On top of our drone's mast sits a round satellite receiver with a compass in it. Please design the piece that joins the two.

The mast is a carbon rod, 4 x 4 mm square, glued into your part from below. The receiver's case is 46 mm across and rests on 3 mm of adhesive foam on your part's upper face. Two pegs on the case, 2.5 mm at the root and slightly tapered, come down through the foam and reach 1.7 mm below that face. With the rod's axis as centre and its flats along x and y, they stand at x = 7 and -7, y = 9, seen from above.

The compass sits under 8 mm above your part, so nothing magnetic. To keep its heading, your part may sit turned on the rod by no more than 1 degree. The receiver weighs about 20 g; landings reach 5 g. 3,000 a year.

The compass rules out steel, so the head is aluminium 6061-T6, turned from bar. It is a disc 32 mm across and 2 mm thick, with a hub 8 mm across and 8 mm long below it. The disc gives the foam a broad seat and stays hidden under the 46 mm case. The load is only about 1 N.

Heading is the real task. The hub has a 4.05 mm square socket, 6 mm deep. With 0.05 mm of play the 4 mm rod can turn by less than 1 degree before the glue sets. The socket is broached through a 4.2 mm bore, so the broach cuts only the four corners. The bore runs 1.5 mm deeper for the chips, and a cone at its mouth, 6 mm across, leads in the broach and the rod.

The two 2.5 mm peg holes are drilled in a jig that locates in the square, which ties them to the rod's flats. The disc's 2 mm take the pegs' full 1.7 mm.

The model, in OpenSCAD:

```openscad
// Mast head, drawn upside down: the foam's face lies on z = 0 and the hub points up, so the peg holes stand at y = -9.

$fn = 96;
eps = 0.01;

BREAK = 0.3;  // chamfer on turned edges
ROD_SEAT = 6;
ROD_SQUARE = 4.05;
// the broach's pilot
ROD_BORE = 4.2;
ROD_LEAD_IN = 0.9;
CHIP_ROOM = 1.5;
MAST_HUB_D = 8;
MAST_HUB_H = 8;
MAST_HEAD_D = 32;
MAST_HEAD_T = 2;
PEGS = [[-7, 9], [7, 9]];
PEG_D = 2.5;

// A disc with a hub, whose square socket takes the rod.
module mast_end(d, thickness) {
    hub = MAST_HUB_D / 2;
    bore = ROD_BORE / 2;
    top = thickness + MAST_HUB_H;
    floor_z = top - ROD_SEAT - CHIP_ROOM;
    difference() {
        rotate_extrude()
            polygon([
                [0, 0], [d / 2, 0],
                [d / 2, thickness - BREAK], [d / 2 - BREAK, thickness],
                [hub, thickness], [hub, top - BREAK], [hub - BREAK, top],
                [bore + ROD_LEAD_IN, top], [bore, top - ROD_LEAD_IN],
                [bore, floor_z], [0, floor_z]
            ]);
        translate([-ROD_SQUARE / 2, -ROD_SQUARE / 2, top - ROD_SEAT])
            cube([ROD_SQUARE, ROD_SQUARE, ROD_SEAT + eps]);
    }
}

difference() {
    mast_end(MAST_HEAD_D, MAST_HEAD_T);
    mirror([0, 1, 0])
        for (p = PEGS)
            translate([p[0], p[1], -eps])
                cylinder(d = PEG_D, h = MAST_HEAD_T + 2 * eps);
}
```
